Inside a steering servo, the bare steel end of the motor stands just 0.7 mm from the face of a circuit board. The two must never touch electrically, even when the car is shaken hard.

Requirements, measured from the motor's axis:
- The motor's end is a flat disc 24.4 mm across.
- A bearing boss 6.4 mm across and 1.5 mm high stands in its middle and reaches into a hole in the board.
- Two solder tags, each 1.9 x 0.5 mm, stand 9 mm either side of the axis, with their long sides square to the line that joins them. They also pass into the board.
- The supply is 7.4 V. The motor's surroundings may reach 85 °C.
- The part has to stay in place while the motor is handled and fitted, before the board arrives.
- It mustn't press on the board.
- 20,000 a year, at a cost of cents.

At 7.4 V almost any unbroken plastic film insulates well enough, so toughness and thickness decide. Polyester film 0.25 mm thick leaves 0.45 mm of the 0.7 mm gap free and doesn't load the board. It stands 85 °C.

It is self-adhesive and goes on the motor before the motor enters the case, so it needs no other fixing. A steel-rule die cuts the outline and all the openings in one stroke.

The disc is 24 mm across, 0.2 mm inside the motor's edge all round, so no edge hangs over to catch as the motor slides in. The middle hole is 7.4 mm and clears the boss by 0.5 mm. Two slots of 3 x 1.5 mm clear the tags by about 0.5 mm on every side, which allows for a film stuck on slightly off centre.

CAD program (build123d, mm):

```python
"""Motor insulator."""

from functools import cache
from build123d import *

MOTOR_TAG_Y = 9
INSULATOR_D, INSULATOR_T, INSULATOR_SLOT = 24, 0.25, (3, 1.5)
BOARD_HOLE = 7.4
MOTOR_TAGS = [(0, j * MOTOR_TAG_Y) for j in (-1, 1)]
CUT = Mode.SUBTRACT


@cache
def make_motor_insulator():
    # Self-adhesive film between the motor's can and the board
    with BuildPart() as film:
        with BuildSketch():
            Circle(INSULATOR_D / 2)
            Circle(BOARD_HOLE / 2, mode=CUT)
            with Locations(*MOTOR_TAGS):
                SlotOverall(*INSULATOR_SLOT, mode=CUT)
        extrude(amount=INSULATOR_T)
    return film.part


result = make_motor_insulator()
```
